When a machine's 850 kg gantry overruns its travel at 1.17 m/s, this part under its base plate hits three rubber-like buffers. They are 50 mm in diameter, side by side at 65 mm pitch, with their centres 37.5 mm below the plate, and they give by about 35 mm. The base plate is steel, 19.5 mm thick, and can be tapped. A fixed deck lies 83 mm below it. There is one at each end of the gantry, so 240 a year.

The energy is 0.5 x 850 x 1.17² = 580 J. If the buffers' force rises evenly over 35 mm, it peaks at 2 x 580 / 0.035 = 33 kN. That asks for a plain solid block: S235 square bar, 60 x 60 mm, sawn to 190 mm.

The length covers the three buffers, which span 180 mm. The 60 mm height catches nearly their whole faces and leaves 23 mm above the deck.

Four M10 screws in a row, 48 mm apart, hold it to the plate. The hit acts 37.5 mm below the plate and tries to tip the block about its edge, 30 mm from the screws. Each screw then takes 33 x 37.5 / 30 / 4 = 10 kN, about 180 MPa in an M10. If friction gives way, 8 kN of shear comes on top, which makes about 300 MPa combined, half the yield point of grade 8.8.

The heads are sunk 26 mm, so M10 x 50 screws reach 16 mm into the 19.5 mm plate and nothing hangs below the block.

CAD program (FreeCAD, mm):

```python
"""X striker, drawn upside down: z = 0 lies against the base plate, and the buffers meet the face at x = 0."""

import FreeCAD as App
import Part
from FreeCAD import Vector

CLEARANCE = {4: 4.5, 5: 5.5, 6: 6.6, 8: 9, 10: 11, 2.9: 3.2, 4.8: 5.5}
COUNTERBORE = {5: 10, 6: 11, 8: 15, 10: 18}


def spaced(middle, pitch, count):
    return [middle + (k - (count - 1) / 2) * pitch for k in range(count)]


X_STRIKER = (60, 190, 60)
X_STRIKER_SEATS = [Vector(-X_STRIKER[0] / 2, y, 34) for y in spaced(0, 48, 4)]


def bore(shape, seats, d, depth):
    """Holes from each seat inward."""
    return shape.cut([Part.makeCylinder(d / 2, depth, seat, Vector(0, 0, -1)) for seat in seats])


def clear(shape, seats, d, length, sunk=0):
    """Clearance holes for the screws, counterbored where their heads are sunk."""
    shape = bore(shape, seats, CLEARANCE[d], length)
    if sunk:
        shape = bore(shape, [seat + Vector(0, 0, sunk) for seat in seats], COUNTERBORE[d], sunk)
    return shape


def make_x_striker():
    block = Part.makeBox(*X_STRIKER, Vector(-X_STRIKER[0], -X_STRIKER[1] / 2, 0))
    return clear(block, X_STRIKER_SEATS, d=10, length=50, sunk=26)


result = make_x_striker()
Part.show(result)
```
